- Two of these hold an upright plate square to a horizontal one on a moving machine saddle.
- Datum: the corner where the horizontal plate's top meets the upright plate's rear face.
- Horizontal plate: 20 mm aluminium, with counterbored M6 holes from below, 55 and 93 mm behind the corner.
- Upright plate: 15 mm aluminium, with counterbored M6 holes from the front, 35 and 100 mm above the corner. It ends 163 mm up.
- Load: equipment in front pulls the upright plate forward, with up to 580 N on each part at its upper screw.
- Room: a hose manifold begins 136 mm behind the corner. A valve block begins 17 mm from the mid-plane of one of the pair.
- 60 pieces a year; indoors.

The upper screw pulls forward with 580 N, 100 mm above the horizontal plate. That is 58 N m, which tries to tip the part about its front lower edge. With foot screws 55 and 93 mm behind that edge, the rear one takes 58,000 x 93 / (55² + 93²) = 460 N, little for an M6.

So the shape is a triangle in 15 mm 6061-T6, 125 mm long and 130 mm high. It stops 11 mm short of the manifold. The sloping back removes metal that carries nothing, and 25 mm stays at both tips round the threads.

All four M6 threads are blind, 13 mm deep, in the part's edges, with 4.5 mm of wall on either side. I mill it because the two screwed faces must be square to each other: they set the angle of the upright plate.

The part in CadQuery (millimetres):

```python
"""Saddle knee: the brief's corner lies at x = 113, z = 20; x points forward, z up, and y = 0 is the part's mid-plane."""

from math import ceil
import cadquery as cq

PITCH = {3: 0.5, 4: 0.7, 5: 0.8, 6: 1, 8: 1.25, 10: 1.5, 12: 1.75, 20: 2.5}
CORE = {3: 2.5, 4: 3.3, 5: 4.2, 6: 5, 8: 6.8, 10: 8.5, 12: 10.2, 20: 17.5}

MODULE_W = 170
BLOCK_H = 28
SADDLE_T = 20
PLATE_T = 15
SADDLE_X = (-90, MODULE_W / 2 + BLOCK_H)
KNEE_L = 125
KNEE_H = 130
# Screws: size, length, thickness of the clamped piece, counterbore depth, points on the knee's face
KNEE_FOOT_BOLTS = (6, 25, SADDLE_T, 6.5, [(20, 0), (58, 0)])  # (x, y)
KNEE_BACK_BOLTS = (6, 20, PLATE_T, 6.5, [(0, 55), (0, 120)])  # (y, z)


def thread_depth(m, length, grip, sink):
    return ceil(2 * (length - grip + sink + 1.5 * PITCH[m])) / 2


def threads(face, bolts, way):
    """Blind threads at their major diameter, drilled two pitches deeper; way is 1 along the face's normal, -1 against it."""
    m, length, grip, sink, points = bolts
    depth = thread_depth(m, length, grip, sink)
    holes = face.pushPoints(points)
    thread = holes.circle(m / 2).extrude(way * depth, combine=False)
    core = holes.circle(CORE[m] / 2).extrude(way * (depth + 2 * PITCH[m]), combine=False)
    return thread.union(core)


x, z = SADDLE_X[1], SADDLE_T
foot = cq.Workplane("XY", origin=(0, 0, z))
back = cq.Workplane("YZ", origin=(x, 0, 0))

result = (
    cq.Workplane("XZ")
    .polyline([(x, z), (x, z + KNEE_H), (x - 25, z + KNEE_H), (x - KNEE_L, z + 25), (x - KNEE_L, z)])
    .close()
    .extrude(PLATE_T / 2, both=True)
    .cut(threads(foot, KNEE_FOOT_BOLTS, 1))
    .cut(threads(back, KNEE_BACK_BOLTS, -1))
)
```
